All cables and air of a robot arm enter at the back of its base, through this housing. Heights count from the base's underside, widths from its middle.
- It closes a neck about 124 mm wide, from 6 to 180 mm high. The neck's flat face has six M4 threads: ±49 at heights 29 and 92, ±36 at 132.
- A 1.5 mm rubber gasket lies between, with 8.2 mm holes round the screws. It must end up 1.2 mm thick.
- Outside it takes one M32 power socket, two M16 signal sockets, an M16 vent, two M10 air fittings and an M5 earth screw. Their shanks are 8 mm long.
- Inside it holds a 76 x 56 mm circuit board with M3 screws on 68 x 48 mm, and an M4 earth wire.
- Plugs are pulled by hand; oily dust indoors.
- 60 are needed a year.

The housing is an earthed box with threads in its face, so it should be metal. I sand-cast it in A356 round one core: at 60 a year a pattern pays and a die does not.

The connector face is 6 mm thick, which gives the M16 x 1.5 sockets four turns of thread. The sides and floor are 5 to 6 mm thick, and the sloping roof grows from 6 mm at the joint to 8 mm at the connector face. Six screw columns run from face to joint and grow out of the side walls, so the screws press on solid metal.

Round each screw a 7.5 mm land stands 1.2 mm proud of the joint face. The lands meet the neck metal to metal, and the gasket is squeezed by 0.3 mm however hard the screws are pulled. Four bosses for the board and one for the earth wire are faced 19 mm behind the connector face, which leaves 11 mm between the board and the vent's 8 mm shank. The screw heads sit in 4 mm counterbores.

The model, in FreeCAD:

```python
"""Connector housing."""

import math
import FreeCAD as App
import Part
from FreeCAD import Vector

METRIC = {  # ISO 261, ISO 273, ISO 4762: pitch, clearance, counterbore
    3: (0.5, 3.4, 6), 4: (0.7, 4.5, 8)}
THIN_WALL = 5
NECK_X, HOOD_X = -138, -171
GASKET_GAP = 1.2
LAND_D = 7.5
HOOD_ROWS = [(-173, 58, 12, 160, (8, 8), (30, 32), 0.1), (-136, 62, 6, 181.5, (8, 8), (41, 49.5), 0.1)]
# Places on the connector face are (x, y, z) with x along -Y, y along Z and z outward, from HOOD_X
PANEL_T = 6
HOOD_SCREWS = [(-49, 29), (49, 29), (-49, 92), (49, 92), (-36, 132), (36, 132)]
POWER_AT, DATA_AT, USER_AT, AIR_AT, PURGE_AT, VENT_AT, EARTH_AT = (20, 106), (0, 137), (-16, 116), (-39, 116), (-30, 84), (0, 35), (30, 36)
POWER_THREAD, SOCKET_THREAD, AIR_THREAD = 32, 16, 10
BOARD_HOLES = (68, 48)
BOARD_Z, BOSS_TOP, BOND_AT = 50, -19, (22, 141)  # bosses inside the connector face, for board and earth wire


def grid(dx, dy, x=0, y=0):
    """The corners of a rectangle."""
    return [(x + i * dx / 2, y + j * dy / 2) for i in (-1, 1) for j in (-1, 1)]


def boss(d, z0, z1, points):
    """Cylinders from z0 to z1 along the Z of the connector face."""
    return [Part.makeCylinder(d / 2, abs(z1 - z0), Vector(HOOD_X - max(z0, z1), -x, y), Vector(1, 0, 0))
            for x, y in points]


def tapped(size, face, depth, points):
    """Blind threads from a boss top towards the connector face, drilled three pitches deeper."""
    pitch = METRIC[size][0]
    return (boss(size, face, face + depth, points)
            + boss(size - pitch, face + depth, face + depth + 3 * pitch, points))


def counterbored(size, top, head_seat, bottom, points):
    """Clearance holes with a sunk seat for a cap screw."""
    _, clearance, counterbore = METRIC[size]
    return boss(counterbore, top, head_seat, points) + boss(clearance, head_seat, bottom, points)


def oval(length, width, z0, z1, points):
    """Pads with round ends, along the X of the connector face."""
    r = width / 2
    s = length / 2 - r
    station = HOOD_X - max(z0, z1)
    pads = []
    for x, y in points:
        a, b = Vector(station, -x - s, y - r), Vector(station, -x + s, y - r)
        c, d = Vector(station, -x + s, y + r), Vector(station, -x - s, y + r)
        outline = Part.Wire([
            Part.LineSegment(a, b).toShape(),
            Part.Arc(b, Vector(station, -x + s + r, y), c).toShape(),
            Part.LineSegment(c, d).toShape(),
            Part.Arc(d, Vector(station, -x - s - r, y), a).toShape()])
        pads.append(Part.Face(outline).extrude(Vector(abs(z1 - z0), 0, 0)))
    return pads


def creased_section(row, wall):
    """Eight arcs: two faces, two sides and four corner bands."""
    station, half, low, high, (low_y, low_z), (high_y, high_z), roundness = row
    half, low, high, less = half - wall, low + wall, high - wall, 0.6 * wall
    crown = 0.02 + 0.08 * roundness
    side = half - crown * (high - low - low_z - high_z + 2 * less)
    low_y, high_y = half - low_y + less, half - high_y + less
    right = [(low_y, low + 2 * crown * low_y), (side, low + low_z - less), (side, high - high_z + less), (high_y, high - 2 * crown * high_y)]
    corners = [Vector(station, u, v) for u, v in right + [(-u, v) for u, v in right[::-1]]]
    arcs = []
    for k, (a, b) in enumerate(zip(corners, corners[1:] + corners[:1])):
        middle = (a + b) * 0.5 + (b - a).cross(Vector(1, 0, 0)) * (crown if k % 2 else 0.1)
        arcs.append(Part.Arc(a, middle, b).toShape())
    return Part.Wire(arcs)


def lofted(rows, wall=0):
    """A cast body through its rows, or the room inside a wall."""
    return Part.makeLoft([creased_section(row, wall) for row in rows], True, False)


def hood_bosses():
    return [*grid(*BOARD_HOLES, 0, BOARD_Z), BOND_AT]


def hood_room():
    room = lofted([(HOOD_X + PANEL_T, *HOOD_ROWS[0][1:]), (HOOD_ROWS[1][0] + 2, *HOOD_ROWS[1][1:])], THIN_WALL)
    pads = oval(42, 14, 0, -40, [(x + math.copysign(14, x), y) for x, y in HOOD_SCREWS])
    return room.cut(pads + boss(9, 0, BOSS_TOP, hood_bosses()))


hood = lofted(HOOD_ROWS).cut(hood_room())
hood = hood.common(Part.makeBox(NECK_X - GASKET_GAP - HOOD_X, 140, 200, Vector(HOOD_X, -70, 0)))
hood = hood.fuse(boss(LAND_D, HOOD_X - NECK_X, HOOD_X - NECK_X + GASKET_GAP, HOOD_SCREWS)).removeSplitter()

holes = tapped(3, BOSS_TOP, 6, grid(*BOARD_HOLES, 0, BOARD_Z))
holes += tapped(4, BOSS_TOP, 8, [BOND_AT])
holes += counterbored(4, 0, -4, HOOD_X - NECK_X, HOOD_SCREWS)
holes += boss(POWER_THREAD, 0, -PANEL_T, [POWER_AT])
holes += boss(SOCKET_THREAD, 0, -PANEL_T, [DATA_AT, USER_AT, VENT_AT])
holes += boss(AIR_THREAD, 0, -PANEL_T, [AIR_AT, PURGE_AT])
holes += boss(5, 0, -PANEL_T, [EARTH_AT])

result = hood.cut(holes).removeSplitter()
Part.show(result)
```
